We need the sloping half of a bracket that holds a thruster inside a duct of an underwater vehicle. It is welded at its upper end to a level aluminium foot, 110 mm wide and 30 mm thick, at an included angle of 120°. From the point where the two centrelines meet, the thruster's four M10 threads lie 239 and 309 mm down the slope and 28 mm to either side. The flat face that they are in is 100 mm from the propeller's axis, which runs parallel to this piece. Thrust is 2.5 kN and reverses constantly. The vehicle dives in sea water, and eight pieces are made each year.

Thrust runs along the piece but 115 mm from its middle, so it bends it with 2.5 kN × 0.115 m = 288 N m all the way up. Using the same 110 by 30 mm flat bar as the foot gives a full-width weld at the knee. Across a pair of bolt holes the section modulus is 88 × 30²/6 = 13,200 mm³, so the stress is only ±22 MPa. That is a sensible level for a welded 6061 piece under load that reverses. The knee has the whole section, 110 × 30²/6 = 16,500 mm³, and so ±17 MPa, but only if it is welded right through.

The bar is sawn to length, and its top is bevelled from both broad faces to a ridge in the middle. There it meets the foot on the knee's mitre plane, which lies 30° off square. Four 11 mm holes are drilled for the M10 bolts. The lower end stops 25 mm past the last pair. Three saw cuts and four holes need no tooling.

The bevels let the weld through: on a plain mitre cut it would fuse only a few millimetres in from each broad face, and the reversing thrust would crack it from the root. Each bevel lies at 30° to the mitre plane, so the one on the outside of the bend is square to the bar, and the one on the inside runs 15 × tan 60° = 26 mm down its face. The foot's designer is asked for the same two bevels on its end, which gives a 60° V on both sides. The root is gouged to sound metal before the second side is welded.

CAD program (CadQuery, mm):

```python
"""Hanger leg."""

import math
import cadquery as cq


def grid(xs, ys):
    return [(x, y) for x in xs for y in ys]


def both(size, middle=0):
    return middle - size, middle + size


CLEAR = {3: 3.4, 6: 6.6, 8: 9, 10: 11, 12: 13.5, 16: 17.5, 20: 22}
FOAM_YS = (700, 1450)
FOAM_TOP = 2000
DUCT_X = 733
DUCT_CANT = 30
DUCT_Z = 1290
DUCT_AXIS = cq.Vector(0, -math.sin(math.radians(DUCT_CANT)), math.cos(math.radians(DUCT_CANT)))
DUCT_AT = cq.Vector(DUCT_X, FOAM_YS[1], DUCT_Z) + DUCT_AXIS * 380
PYLON_X = 100
PYLON_BOLTS = grid(both(28), (225, 295))
UPRIGHT_THRUSTER, HANGER, HANGER_WIDTH = DUCT_AT - DUCT_AXIS * 10, 30, 110  # the hanger bears 2.5 kN either way

HANGER_MITRE = (90 - DUCT_CANT) / 2
HANGER_BEVEL = 30  # to the mitre plane, from each broad face to the middle, so that the knee is welded right through
HANGER_KNEE = cq.Vector(
    DUCT_X,
    UPRIGHT_THRUSTER.y
    - (FOAM_TOP + HANGER / 2 - UPRIGHT_THRUSTER.z) * math.tan(math.radians(DUCT_CANT))
    - (PYLON_X + HANGER / 2) / math.cos(math.radians(DUCT_CANT)),
    FOAM_TOP + HANGER / 2,
)


def hanger_bar(hole, places):
    """Along +Z up to the knee at the origin, X toward the outside of the bend."""
    bottom = round(min(z for _, z in places) - 25)
    inside, outside = both(HANGER / 2)
    shallow, steep = (math.tan(math.radians(angle)) for angle in both(HANGER_BEVEL, HANGER_MITRE))
    bar = (
        cq.Workplane("XZ")
        .polyline([
            (inside, bottom),
            (outside, bottom),
            (outside, outside * shallow),
            (0, 0),
            (inside, inside * steep),
        ])
        .close()
        .extrude(HANGER_WIDTH / 2, both=True)
    )
    bores = cq.Workplane("YZ").pushPoints(places).circle(hole / 2).extrude(HANGER, both=True)
    return bar.cut(bores)


leg = hanger_bar(
    CLEAR[10],
    [(y, z - (HANGER_KNEE - UPRIGHT_THRUSTER).dot(DUCT_AXIS)) for y, z in PYLON_BOLTS],
)

result = leg
```
